- Holds a drone's propeller down on its motor.
- The propeller's hub is carbon over foam, 38 mm across and 9 mm thick.
- Four M3 screws on a 20 mm circle pass through the hub into the motor; the threads there are 7 mm deep.
- The motor's 10 mm centring stub stands in a hole right through the hub and ends 3 mm below its top.
- The rotor lifts with up to 73 N and takes up to 2.4 N m.
- Works in rain, and comes off whenever a propeller is changed. 240 a year.

The rotor lifts away from the motor, so all 73 N reach the screws through whatever lies under their heads. Four bare M3 heads would press on only about 60 mm² of a foam-cored hub. A disc 32 mm across spreads the same clamping force over some 690 mm², and the friction that carries the torque comes without crushing the hub.

A flat disc needs only laser cutting, deburring and anodising. I take 3 mm 6061 sheet, stiff enough to pass the load on between the screws. Cap and hub together are 12 mm, so an 18 mm screw enters the motor's thread by 6 mm and does not bottom.

The four holes are 3.4 mm, with 4.3 mm of metal outside them. The middle stays closed: a hole there would hold nothing, and it would let rain into the pocket, 10 mm across and 3 mm deep, that the hub leaves above the motor's stub. Water would stand there against the bore of a foam-cored hub.

The model, in OpenSCAD:

```openscad
// Propeller cap.

$fn = 96;

thick_sheet = 3.04;
clear_m3 = 3.4;  // clearance hole for M3
prop_pcd = 20;
cap_d = 32;

eps = 0.01;

module ring_of(r, count = 4, start = 45) {
    for (k = [0 : count - 1])
        rotate([0, 0, start + 360 * k / count])
            translate([r, 0, 0])
                children();
}

difference() {
    cylinder(d = cap_d, h = thick_sheet);
    // the middle stays closed, to keep rain off the hub's bore
    ring_of(prop_pcd / 2)
        translate([0, 0, -eps])
            cylinder(d = clear_m3, h = thick_sheet + 2 * eps);
}
```
